Three lithium cells keep a robot's position count alive while its power is off. They need a holder inside the fixed base, where a fitter changes them one at a time by hand.

- Cells: 14.5 mm diameter, 50.5 mm long, with both leads from the middle of one end.
- Mounting: two M3 threads, each in a boss of 7 mm diameter that stands 6 mm off an upright web. The holder touches only these bosses. From the holder's middle they lie 10.5 mm right and 19 mm up, and 10.5 mm left and 19 mm down.
- Room: 70 mm wide, 60 mm high, 40 mm deep.
- Each cell must come out without tools and without disturbing the others.
- Slight vibration, indoors, inside a closed box.
- Quantity: 400 a year.

Cells that come out by hand suggest spring clips, and 400 a year is too few for a mould with undercuts. I print it in PA12 powder, which bends without cracking and needs no supports under the clips.

The cells stand side by side at 21 mm pitch. Each sits in a clip 20 mm long with arms 1.6 mm thick. The mouth is 13.5 mm wide for a 14.5 mm cell, so each arm gives 0.5 mm as the cell snaps in. Low walls at both ends leave 0.6 mm of play in length. They stop 3 mm below the cells' axes, so the leads come out freely above them.

The 2.5 mm floor has two 3.4 mm holes. They lie between neighbouring cells and beyond the ends of the clips, where the screw heads have room. The whole holder is 63 × 55.5 mm.

The model, in build123d:

```python
"""Battery holder, drawn lying on its back: x is right, y is up and z points away from the bosses. Three cells snap into it"""

import math
from typing import NamedTuple
from build123d import *

def up(z, x=0, y=0):
    return Plane((x, y, z), (1, 0, 0), (0, 0, 1))


def aft(y, x=0, z=0):
    return Plane((x, y, z), (1, 0, 0), (0, -1, 0))


CENTRE = [(0, 0)]
LEAD_IN = 0.5
SEAL_LEAD = 2.5  # length of the 20 degree lead-in that a seal passes, ISO 3601-2
SEAL_FLARE = SEAL_LEAD * math.tan(math.radians(20))
CORD_GROOVE = (2.8, 1.5)
PITCH = {3: 0.5, 4: 0.7, 5: 0.8, 6: 1, 8: 1.25, 10: 1.5, 12: 1.75, 36: 1.5}
CLEAR = {3: 3.4, 4: 4.5, 5: 5.5, 6: 6.6, 8: 9, 10: 11, 12: 13.5}


class Cut(NamedTuple):
    """A machined feature, at each of its spots on a plane that looks out of the metal."""
    kind: str
    plane: Plane
    size: object  # a diameter, (width, height) or the corners of an outline
    depth: float
    spots: list
    over: float = 0  # cleared above the plane
    cored: float = 0  # the middle that this cut passes by
    through: bool = False
    pitch: float = 0
    sealed: bool = False  # an O-ring is pushed into it
    broken: bool = False  # the outline of the face that it leaves is chamfered


def drill(plane, d, depth, spots=CENTRE, through=True):
    return Cut("drill", plane, d, depth, spots, through=through)


def tap(plane, d, depth, spots=CENTRE, through=False, pitch=0):
    return Cut("tap", plane, d, depth, spots, through=through, pitch=pitch or PITCH[d])


def clearing(plane, taps, depth):
    """Clearance holes for the screws that go into those taps."""
    return drill(plane, CLEAR[taps.size], depth, taps.spots)


WEB_PADS = -174
HOLDER_FACE = aft(WEB_PADS, 57, 53)
HOLDER_TAPS = tap(HOLDER_FACE, 3, 8, [(10.5, 19), (-10.5, -19)])
CELL = (14.5, 50.5)  # IEC 14505
CELL_PITCH, CELL_AXIS, HOLDER_BACK = 21, 10, 2.5
ON_FACE = (Align.CENTER, Align.CENTER, Align.MIN)
UNDER_FACE = (Align.CENTER, Align.CENTER, Align.MAX)


def shape(points, radius=0, plane=Plane.XY):
    """A polygon with rounded corners."""
    area = sum(a[0] * b[1] - a[1] * b[0] for a, b in zip(points, [*points[1:], points[0]]))
    with BuildSketch(plane) as sketch:
        Polygon(*(points if area > 0 else points[::-1]), align=None)
        if radius:
            fillet(sketch.vertices(), radius)
    return sketch.sketch


def corner_radius(size):
    """Of a milled flat: a little over its cutter's radius."""
    narrow = min(size) if isinstance(size, tuple) else 100
    return 10.5 if narrow >= 80 else 5.5 if narrow > 12 else 3.2 if narrow > 7 else 2.2 if narrow >= 5 else 1.7


def cutter(cut):
    """What a Cut takes away at one spot."""
    with BuildPart() as tool:
        if isinstance(cut.size, list):
            extrude(shape(cut.size, corner_radius(cut.size)), cut.over)
        elif isinstance(cut.size, tuple):
            with BuildSketch():
                RectangleRounded(*cut.size, corner_radius(cut.size))
            extrude(amount=cut.over)
        elif cut.kind == "groove":
            for side, mode in ((1, Mode.ADD), (-1, Mode.SUBTRACT)):
                Cylinder((cut.size + side * CORD_GROOVE[0]) / 2, cut.depth, align=UNDER_FACE, mode=mode)
        elif cut.kind == "sink":
            Cone(cut.size / 2 - cut.depth, cut.size / 2 + cut.depth, 2 * cut.depth, align=UNDER_FACE)
        elif cut.kind == "back":
            with BuildSketch(up(-cut.depth)):
                Circle(cut.size / 2)
                Circle(cut.cored / 2, mode=Mode.SUBTRACT)
            extrude(amount=-cut.over)
        else:
            with Locations((0, 0, cut.over)):
                Cylinder(cut.size / 2, cut.over + cut.depth, align=UNDER_FACE)
            if cut.kind == "seat":
                flare, lead = (SEAL_FLARE, SEAL_LEAD) if cut.sealed else (LEAD_IN, LEAD_IN)
                Cone(cut.size / 2, cut.size / 2 + flare, lead, align=UNDER_FACE)
            if cut.kind == "ream" and not cut.through:
                Cylinder(cut.size / 2 - 0.1, cut.depth + 1, align=UNDER_FACE)
            if cut.kind == "tap" and not cut.through:
                Cylinder((cut.size - cut.pitch) / 2, cut.depth + 2 * cut.pitch, align=UNDER_FACE)
    return tool.part


def places(cut, lift=0):
    return [cut.plane.location * Pos(u, v, lift) for u, v in cut.spots]


def machine(cuts):
    """Takes the cuts out of the part that is being built."""
    if cuts:
        add([place * tool for cut, tool in zip(cuts, map(cutter, cuts)) for place in places(cut)], mode=Mode.SUBTRACT)


d, length = CELL
with BuildPart() as part:
    with BuildSketch():
        RectangleRounded(3 * CELL_PITCH, length + 5, 2)
    extrude(amount=CELL_AXIS - 3)
    with Locations((0, 0, HOLDER_BACK)):
        Box(4 * CELL_PITCH, length + 0.6, CELL_AXIS, align=ON_FACE, mode=Mode.SUBTRACT)
    with BuildSketch(aft(0, 0, CELL_AXIS)):
        with GridLocations(CELL_PITCH, 0, 3, 1):
            Circle(d / 2 + 1.7)
            Circle(d / 2 + 0.1, mode=Mode.SUBTRACT)
            Rectangle(d - 1, d, align=(Align.CENTER, Align.MIN), mode=Mode.SUBTRACT)
    extrude(amount=10, both=True)
    machine([clearing(up(HOLDER_BACK), HOLDER_TAPS, HOLDER_BACK)])

result = part.part
```
